- Sinks a lifting handle into a steel hatch, so that nothing stands above the deck for rocks to hit.
- Hatch: 6 mm thick, with a square opening of 146 mm. Datum is its underside, at the opening's centre.
- Handle: bent from 14 mm rod, legs 116 apart, 42 from its foot to the rod's centreline. It stands on the pocket's floor and must stay below the hatch's top face.
- Two flat plates, 3 thick, close the pocket's open ends.
- Cables pass below: keep within 52 mm of the underside.
- Load: half of a 50 kg hatch, jerked up, say 500 N.
- No water may get through the hatch here.
- 160 a year.

The handle's top is 42 + 7 = 49 mm above its foot. With 6 mm of hatch above it, the pocket needs at least 43 mm of depth. I take 44, which leaves the rod 1 mm below the deck and a 35 mm gap for fingers.

The part is one strip of 3 mm mild steel, laser-cut and folded twice into a U. At 160 a year that needs no tool beyond the press brake. Drawing a closed cup would need a die.

Inside it measures 148 × 148 mm, 1 mm beyond the hatch's opening on each side, so its upper edges butt against the underside and can be welded all round from below. The handle is 130 mm over its legs, which leaves 9 mm at each side for its own weld. The floor's outer face is 47 mm down, clear of the cables.

CAD program (FreeCAD, mm):

```python
"""Handle pocket."""

import FreeCAD as App
import Part
from FreeCAD import Vector

POCKET, POCKET_DEEP, TRAY_T = 146, 44, 3

POCKET_ROOM = POCKET + 2


def bend_edges(shape, x, z):
    """The two edges along Y at -x and x, at height z."""
    return [e for e in shape.Edges
            if abs(abs(e.CenterOfMass.x) - x) < 1e-4 and abs(e.CenterOfMass.z - z) < 1e-4]


def make_handle_pocket():
    """With its two ends it is welded all round, into a cup that lets nothing through the hatch."""
    edge, bottom = POCKET_ROOM / 2 + TRAY_T, -POCKET_DEEP - TRAY_T
    part = Part.makeBox(2 * edge, POCKET_ROOM, -bottom, Vector(-edge, -POCKET_ROOM / 2, bottom))
    room = Part.makeBox(POCKET_ROOM, POCKET_ROOM + 2, POCKET_DEEP + 1,
                        Vector(-POCKET_ROOM / 2, -POCKET_ROOM / 2 - 1, -POCKET_DEEP))
    part = part.cut(room)
    # the inside radius of the bends is TRAY_T
    part = part.makeFillet(2 * TRAY_T, bend_edges(part, edge, bottom))
    part = part.makeFillet(TRAY_T, bend_edges(part, POCKET_ROOM / 2, -POCKET_DEEP))
    return part


result = make_handle_pocket()
Part.show(result)
```
